Close the lower end of a router spindle, clamp its front bearings' outer rings and keep dust out with air. The datum is the front housing's lower face; "below" is towards the tool.

The housing's bore is 55 mm. The outer ring starts 3 mm up, on a selected 0.5 mm shim. Four M3 threads stand at radius 31 mm, from 45°. Seal air arrives at radius 34 mm, 240°, from a 3 mm hole.

A nut on the shaft turns inside at 24,000 rpm. It is 44 mm in diameter from 13.5 to 2 mm below the datum. Above that is a 48 mm rim, up to 1.5 mm above it. The air must leave round the 44 mm part.

Tool release pushes the bearings down with up to 3.2 kN. Stay within 80 mm and above the nose face, 14 mm below. Chips strike it. 1,500 a year.

At 44 mm and 24,000 rpm the nut's surface runs at π × 0.044 × 400 = 55 m/s, too fast for an ordinary rubber lip. Air does the sealing.

**Air path.** A slot 4 mm wide leads from the housing's hole to a 49 mm chamber round the nut's rim. It leaves by the 44.6 mm mouth, a gap of 0.3 mm all round. The chamber leaves 0.5 mm beside and below the rim, so dust would have to turn two corners against the flow.

**Clamping.** A 54.96 mm spigot enters the housing and presses on the shim. The flange stays 0.05 mm off the housing, so the screws' force goes into the bearing rings.

**Screws.** Each M3 is tightened to about 2 kN, or 2,000 / 5.03 = 398 MPa, so the four press with 8 kN, more than the 3.2 kN of release. Release adds at most 3,200 / 4 / 5.03 = 159 MPa. That makes 557 MPa, under the 640 MPa yield of class 8.8. The front face is 70 mm across, which leaves 1 mm outside their counterbores; from there a cone widens to 80.

Stainless steel 303 needs no coating against rust and turns easily. It is turned, drilled and slotted.

The part in build123d (millimetres):

```python
"""Front cover. Z = 0 is its front face, 8 mm below the housing's lower face, and +Z points away from the tool.
Its spigot clamps the outer rings through a shim, chosen to leave NIP between flange and housing; its slot leads seal air to the gap round the nose nut."""

from math import cos, radians, sin
from build123d import *

BARREL_D = 80
FRONT_T, FRONT_FACE_D, FRONT_LAND = 8, 70, 1.5
EDGE = 0.5
SLIP = 0.02
FRONT_OD = 55
FRONT_SPIGOT = 2.5
NIP = 0.05
AIR_SLOT_W = 4
AIR_SLOT_DEPTH = 1.5
NOSE_NUT_D = 44
SLINGER_D = 48
SLINGER = (11.5, 15)
AIR_SEAL_GAP = 0.3
AIR_ANGLE = 240
NOSE_LINE_R = 34
SCREWS = {3: (0.5, 3.4, 6), 4: (0.7, 4.5, 7.5), 5: (0.8, 5.5, 9.5), 6: (1, 6.6, 11)}
FRONT_SINK = 3.5
WASHER_SEATS = {4: 8.5, 5: 10.5}
Z_NOSE, Z_FRONT = 4, 10


def polar(r, *angles):
    return [(r * cos(radians(a)), r * sin(radians(a))) for a in angles]


def circle_of(r, count, start):
    return polar(r, *[start + 360 * i / count for i in range(count)])


FRONT_SCREWS = circle_of(31, 4, 45)
BASE, CUT = (Align.CENTER, Align.CENTER, Align.MIN), Mode.SUBTRACT


def revolved(*corners, mode=Mode.ADD):
    """Revolves a half section of (diameter, z) corners about Z; a third number chamfers its corner."""
    with BuildSketch(Plane.XZ) as half:
        Polygon(*[(d / 2, z) for d, z, *_ in corners], align=None)
        for d, z, size in [c for c in corners if len(c) == 3]:
            chamfer(half.vertices().sort_by_distance((d / 2, z))[0], size)
    revolve(half.sketch, Axis.Z, mode=mode)


def holes(places, d, z, depth):
    """Holes from the face at z; a negative depth goes down."""
    with Locations(*[(x, y, min(z, z + depth)) for x, y in places]):
        Cylinder(d / 2, abs(depth), align=BASE, mode=CUT)


def counterbored(places, size, z, depth, sink, washer=False):
    holes(places, SCREWS[size][1], z, depth)
    holes(places, WASHER_SEATS[size] if washer else SCREWS[size][2], z, sink if depth > 0 else -sink)


mouth, room, spigot = NOSE_NUT_D + 2 * AIR_SEAL_GAP, SLINGER_D + 1, FRONT_OD - 2 * SLIP
step, top = Z_NOSE + SLINGER[0] - Z_FRONT, FRONT_T + FRONT_SPIGOT
with BuildPart() as part:
    revolved((mouth, 0, EDGE), (FRONT_FACE_D, 0), (BARREL_D, FRONT_T - FRONT_LAND), (BARREL_D, FRONT_T - NIP, 0.3), (spigot, FRONT_T - NIP), (spigot, top, EDGE), (room, top), (room, step), (mouth, step))
    counterbored(FRONT_SCREWS, 3, 0, FRONT_T, FRONT_SINK)
    with BuildSketch(Plane.XY.offset(FRONT_T - AIR_SLOT_DEPTH)):
        with PolarLocations((NOSE_LINE_R + room / 2) / 2, 1, AIR_ANGLE):
            SlotCenterToCenter(NOSE_LINE_R - room / 2, AIR_SLOT_W)
    extrude(amount=FRONT_T, mode=CUT)

result = part.part
```
